- Stands between a set screw and the end of a piezo stack, and keeps the screw's tip from bearing on the ceramic.
- Datum: the stack's end face, 2 × 3 mm, centred on the screw's axis.
- Screw: ISO 4026, M1.6, with a flat point at most 0.8 mm across. It is run up to touch and does not turn under load.
- Steady push 30 N, with a ripple of about 2 N at up to 5 kHz.
- Room: 0.8 mm from the stack's end to the block that holds the screw; side lips 2.2 mm apart across the 2 mm width.
- Room air or rough vacuum, 0 to 55 °C.
- 300 needed yearly.

The screw's point has at most 0.5 mm² of area, so 30 N presses on it with 60 MPa or more. Spread over the full 2 × 3 mm end of the stack, the mean is 5 MPa. The plate therefore takes the stack's own outline, and the same lips that centre the stack centre it too.

Hard 301 strip resists denting by the point and needs no coating in vacuum. At 0.46 mm thick it leaves over 0.3 mm to the block, so the point can reach it.

The shape is a plain rectangle, laser-cut from strip and tumbled to take off the burr, which would otherwise press on the ceramic. At 300 a year a stamping die would not pay. The plate is bonded to the stack, so it cannot creep sideways under the ripple.

The model, in OpenSCAD:

```openscad
// Thrust plate. Keeps the preload screw's tip off the ceramic.

$fn = 96;

STACK_W = 2;
STACK_H = 3;
THRUST_T = 0.46;

module plate() {
    translate([-STACK_W / 2, -STACK_H / 2, 0])
        cube([STACK_W, STACK_H, THRUST_T]);
}

plate();
```
